Inside each rotor pod of a toy drone, one part holds the motor and the rotor shaft's two bushes parallel, 9.6 mm apart within 0.1 mm, so that a module 0.3 gear pair meshes. With the rotor axis as datum and z toward the propeller, the bushes are 3 mm across and 2.3 mm long, with 3.8 x 0.3 mm flanges seated at z = -5.4 and 9.9; the motor is a can of 8 x 16 mm at y = 9.6 with its shaft-end face at z = -5.5 and its 3.7 mm pinion already pressed on, the gears' teeth run below z = -6.4, and the pod offers two screw bosses at x = ±5.4 that end at z = 3, for 1.4 mm screws, and a 4.9 mm bore round the upper bush. The teeth push with 0.9 N, the rotor with 0.5 N either way along its axis, and the motor gives off about 1 W of heat; 400,000 are needed a year.

The gear centres matter most, so motor and bushes sit in one moulding and no joint lies between them. PA6 stands the motor's warmth and is tough in thin walls.

A tower 4.8 mm across holds a bush in each end. Beside it, a sleeve with walls of about 0.66 mm takes the lower 8.5 mm of the can, on a 0.7 mm floor with a 4.6 mm hole that the pinion passes and the motor's nose stands in. Three crush ribs grip each round part, so the drafted motor seat still holds it straight.

A web, 1 mm thick at its top and 7.9 mm deep, joins sleeve to tower. The tooth force, 5.7 mm out from the tower, bends it with 5 N mm, or about 5 MPa. It acts 6.8 mm below the web's middle, so it also twists the web with 6 N mm, which can double that at the lower corner: about 10 MPa, where moist PA6 yields at about 40. Two ears 1 mm thick take the screws. The outside tapers both ways from the top of the ears, where the mould parts.

CAD program (build123d, mm):

```python
"""Carrier. Holds the motor and the shaft's bushes at the gears' centre distance."""

import math
from build123d import *

DRAFT, CORE_DRAFT = 1, 0.7  # degrees: block()'s default, which no call here uses; and the taper of tower, sleeve, motor seat and web
CRUSH = 0.2  # interference of the ribs that grip a round part, on its diameter
SMALL_CLEAR = 1.6
SMALL_BOSS = 3.2
MODULE = 0.3
PINION_TEETH = 10
WHEEL_TEETH = 54
CENTRES = MODULE * (PINION_TEETH + WHEEL_TEETH) / 2
MOTOR_D = 8
MOTOR_FACE = -5.5
BUSH_D, BUSH_L, BUSH_FLANGE = 3, 2.3, (3.8, 0.3)
BUSH_SEAT = BUSH_L - BUSH_FLANGE[1] + 0.2
TOWER_D, TOWER_Z = 4.8, (-5.4, 9.9)
DECK_Z, DECK_T, CARRIER_EAR_X, SLEEVE = 2, 1, 5.4, 0.7


def slope(degrees):
    return math.tan(math.radians(degrees))


def rectangle(x0, x1, y0, y1):
    return [(x0, y0), (x1, y0), (x1, y1), (x0, y1)]


def inset(outline, by):
    """The outline with every side moved inward."""
    sides = list(zip(outline, outline[1:] + outline[:1]))
    turn = math.copysign(1, sum(a[0] * b[1] - b[0] * a[1] for a, b in sides))
    normals = [Vector(a[1] - b[1], b[0] - a[0]).normalized() * turn for a, b in sides]
    moves = [(m + n) * (by / (1 + m.dot(n))) for m, n in zip(normals[-1:] + normals, normals)]
    return [(x + move.X, y + move.Y) for (x, y), move in zip(outline, moves)]


def tiers(*levels):
    """A faceted solid through (height, outline) levels."""
    return Solid.make_loft([Wire.make_polygon([(x, y, z) for x, y in outline]) for z, outline in levels], ruled=True)


def block(outline, z0, z1, draft=DRAFT):
    """A rib, pad or pocket with this outline at z0, which narrows by its draft toward z1."""
    return tiers((z0, outline), (z1, inset(outline, abs(z1 - z0) * slope(draft))))


def post(x, y, z0, z1, d, draft=CORE_DRAFT):
    """A boss, peg or hole, d across at z0, which narrows by its draft toward z1."""
    base, height = Plane((x, y, z0), z_dir=(0, 0, z1 - z0)), abs(z1 - z0)
    return Solid.make_cone(d / 2, d / 2 - height * slope(draft), height, base) if draft else Solid.make_cylinder(d / 2, height, base)


def turned(outline, x=0, y=0):
    """An outline (radius, z), turned about an upright axis."""
    return Pos(x, y) * Solid.revolve(Face(Wire.make_polygon([(r, 0, z) for r, z in outline])), 360, Axis.Z)


def crush_ribs(d, foot, mouth, width=0.6):
    """Three straight ribs that grip a round part of diameter d in a wider seat; they taper off toward its mouth."""
    grip, lead = (d - CRUSH) / 2, math.copysign(min(1, abs(mouth - foot) / 4), mouth - foot)
    rib = turned([(grip, foot), (grip, mouth - lead), (d / 2 + 0.15, mouth), (d / 2 + 0.3, mouth), (d / 2 + 0.3, foot)]) & block(rectangle(-width / 2, width / 2, 0, d), foot, mouth, 0)
    return [Rot(Z=turn) * rib for turn in (0, 120, 240)]


def carrier_bores():
    bush, motor, (low, high) = (BUSH_D + 0.04) / 2, (MOTOR_D + 0.02) / 2, TOWER_Z
    deep, top = BUSH_SEAT, DECK_Z + DECK_T
    tower = [(0, low), (bush + 0.15, low), (bush, low + 0.3), (bush, low + deep), (bush - 0.2, low + deep), (bush - 0.32, top), (bush - 0.2, high - deep), (bush, high - deep), (bush, high - 0.3), (bush + 0.15, high), (0, high)]
    seat = [(0, MOTOR_FACE - SLEEVE), (2.3, MOTOR_FACE - SLEEVE), (2.3, MOTOR_FACE), (motor, MOTOR_FACE), (motor + (top - MOTOR_FACE) * slope(CORE_DRAFT), top - 0.3), (motor + 0.25, top), (0, top)]
    return [turned(tower), turned(seat, 0, CENTRES)]


sleeve, top = MOTOR_D + 2 * SLEEVE, DECK_Z + DECK_T
with BuildPart() as carrier:
    add([post(0, 0, top, z, TOWER_D, CORE_DRAFT) for z in TOWER_Z])
    add(post(0, CENTRES, top, MOTOR_FACE - SLEEVE, sleeve + 0.15, CORE_DRAFT))
    add(block(rectangle(-0.5, 0.5, 1, CENTRES - 3), top, TOWER_Z[0] + 0.5, CORE_DRAFT))
    with BuildSketch(Plane.XY.offset(DECK_Z)):
        RectangleRounded(2 * CARRIER_EAR_X + SMALL_BOSS + 0.2, SMALL_BOSS + 0.2, 1)
        with GridLocations(2 * CARRIER_EAR_X, 0, 2, 1):
            Circle(SMALL_CLEAR / 2, mode=Mode.SUBTRACT)
    extrude(amount=DECK_T)
    add(carrier_bores(), mode=Mode.SUBTRACT)
    # Straight ribs grip the motor in its drafted seat and the bushes in theirs, which are straight
    add([Pos(0, CENTRES) * rib for rib in crush_ribs(MOTOR_D, MOTOR_FACE, top - 0.5)])
    add([rib for end, way in zip(TOWER_Z, (1, -1)) for rib in crush_ribs(BUSH_D, end + way * BUSH_SEAT, end + way * 0.1, 0.5)])

result = carrier.part
```
